- Takes a servo motor's torque to the gears deep inside a robot's joint reducer.
- Datum: the motor's flange face; distances run outward.
- Motor shaft: 32 mm, from a 38 mm shoulder at 6 to its end at 46, with a 10 mm wide key and an M8 thread 22 deep in its end.
- It drives three gears of 63 teeth, module 1.5, at 60.75 mm centres, lying from 182 to 195. The ratio is 3.5.
- The way there is 54 mm wide up to 67, then 36 mm.
- A shaft seal in a 68 mm bore, from 37 to 45, keeps the gear oil from the motor.
- 27 Nm steady, about 67 Nm peak, 3,000 rpm, reversing.
- 800 a year.

The centre distance and ratio fix 18 teeth. They share the peak load among three gears, about 1,650 N each, and reverse constantly, so the steel is 16MnCr5, case-hardened and ground. The teeth are 15 mm wide and overlap the gears by 1 mm at each end.

Behind them a 22 mm neck, 16 mm long, lies below the tooth roots, so the hob can run out. Its thinnest part, round a 14 mm bore, sees about 38 MPa in torsion at 67 Nm. The shank is 32 mm and clears the tunnel by 2 mm all round.

At the motor end a 50 mm sleeve takes the shaft and key, and its ground outside carries the seal. A 40 mm relief at the keyway's inner end gives the slotting tool's chips somewhere to go.

A long M8 bolt through the pinion draws it onto the shaft. Its seat lies 9 mm down in the toothed end, so the head doesn't stand out. The bolt's way would lead gear oil past the shaft seal to the motor, so a 1 mm copper sealing washer must lie under the 8 mm head.

CAD program (CadQuery, mm):

```python
"""Main pinion."""

from math import acos, cos, degrees, pi, radians, sin, tan
import cadquery as cq

LEAD_IN = 0.5  # chamfer on seats, spigots and shaft ends
MODULE = 1.5
PINION_TEETH = 18
REDUCER_LENGTH = 135
MOTOR_COLLAR, MOTOR_SHAFT = 6, 32
MOTOR_TO_CARRIER = 45  # from the motor's flange face to the reducer carrier's face
KEY_W, KEYWAY_DEPTH = 10, 3.3  # DIN 6885: width, depth in the hub
PINION_FACE, PINION_NECK, DRAW_BOLT_SEAT = 15, 16, 187
PINION_RELIEF = (40, 46, 6)  # for the keyway's chips: diameter, from, width
SPUR_BACKLASH = 0.1


def polar(radius, angle):
    return radius * cos(radians(angle)), radius * sin(radians(angle))


def spun(outline):
    """The solid that a closed outline of (radius, z) sweeps about z."""
    return cq.Workplane("XZ").polyline(outline).close().revolve(360, (0, 0, 0), (0, 1, 0))


def half_tooth(module, teeth, radius, backlash):
    """Half the angle that an involute tooth of 20 degrees takes up at that radius."""
    pitch, pressure = module * teeth / 2, radians(20)
    roll = acos(min(pitch * cos(pressure) / radius, 1))
    return degrees(pi / 2 / teeth - backlash / 4 / pitch + tan(pressure) - pressure - tan(roll) + roll)


def spur(module, teeth, start, width):
    """A spur gear with a tooth on +x."""
    root, tip = module * (teeth / 2 - 1.25), module * (teeth / 2 + 1)
    foot = module * teeth / 2 * cos(radians(20))
    middle = 0.6 * foot + 0.4 * tip
    at_foot, at_middle, at_tip = (half_tooth(module, teeth, r, SPUR_BACKLASH) for r in (foot, middle, tip))
    outline = cq.Workplane("XY", origin=(0, 0, start)).moveTo(*polar(root, -at_foot))
    for k in range(teeth):
        a = 360 * k / teeth
        outline = (
            outline.lineTo(*polar(foot, a - at_foot))
            .threePointArc(polar(middle, a - at_middle), polar(tip, a - at_tip))
            .threePointArc(polar(tip, a), polar(tip, a + at_tip))
            .threePointArc(polar(middle, a + at_middle), polar(foot, a + at_foot))
            .lineTo(*polar(root, a + at_foot))
            .threePointArc(polar(root, a + 180 / teeth), polar(root, a + 360 / teeth - at_foot))
        )
    return outline.close().extrude(width)


start = MOTOR_COLLAR
neck = MOTOR_TO_CARRIER + REDUCER_LENGTH + 1 - PINION_NECK
teeth_from = neck + PINION_NECK
end = teeth_from + PINION_FACE
neck_r = round(MODULE * (PINION_TEETH - 3)) / 2
tip_r = MODULE * (PINION_TEETH + 2) / 2

# sleeve, shank, and a neck for the hob to run out in
shaft = spun([
    (0, start),
    (25 - LEAD_IN, start),
    (25, start + LEAD_IN),
    (25, 62 - LEAD_IN),
    (25 - LEAD_IN, 62),
    (16, 62),
    (16, neck - LEAD_IN),
    (16 - LEAD_IN, neck),
    (neck_r, neck),
    (neck_r, teeth_from),
    (0, teeth_from),
])

# the teeth, chamfered at the shaft's end
envelope = spun([
    (0, teeth_from - 1),
    (tip_r + 5, teeth_from - 1),
    (tip_r + 5, end - LEAD_IN - 5),
    (tip_r - LEAD_IN - 1, end + 1),
    (0, end + 1),
])
shaft = shaft.union(spur(MODULE, PINION_TEETH, teeth_from, PINION_FACE).intersect(envelope))

# the motor shaft's bore with its relief, and the way of the draw bolt
bore_r = MOTOR_SHAFT / 2
relief_d, relief_from, relief_width = PINION_RELIEF
relief_to = relief_from + relief_width
bore = spun([
    (0, start),
    (bore_r + LEAD_IN, start),
    (bore_r, start + LEAD_IN),
    (bore_r, relief_from),
    (relief_d / 2, relief_from),
    (relief_d / 2, relief_to),
    (7, relief_to),
    (7, DRAW_BOLT_SEAT - 15),
    (4.5, DRAW_BOLT_SEAT - 15),
    (4.5, DRAW_BOLT_SEAT),
    (6.75, DRAW_BOLT_SEAT),
    (6.75, end),
    (0, end),
])
keyway = cq.Workplane("XY", origin=(0, 0, start)).box(
    bore_r + KEYWAY_DEPTH, KEY_W, relief_from + 1 - start, centered=(False, True, False)
)

result = shaft.cut(bore).cut(keyway)
```
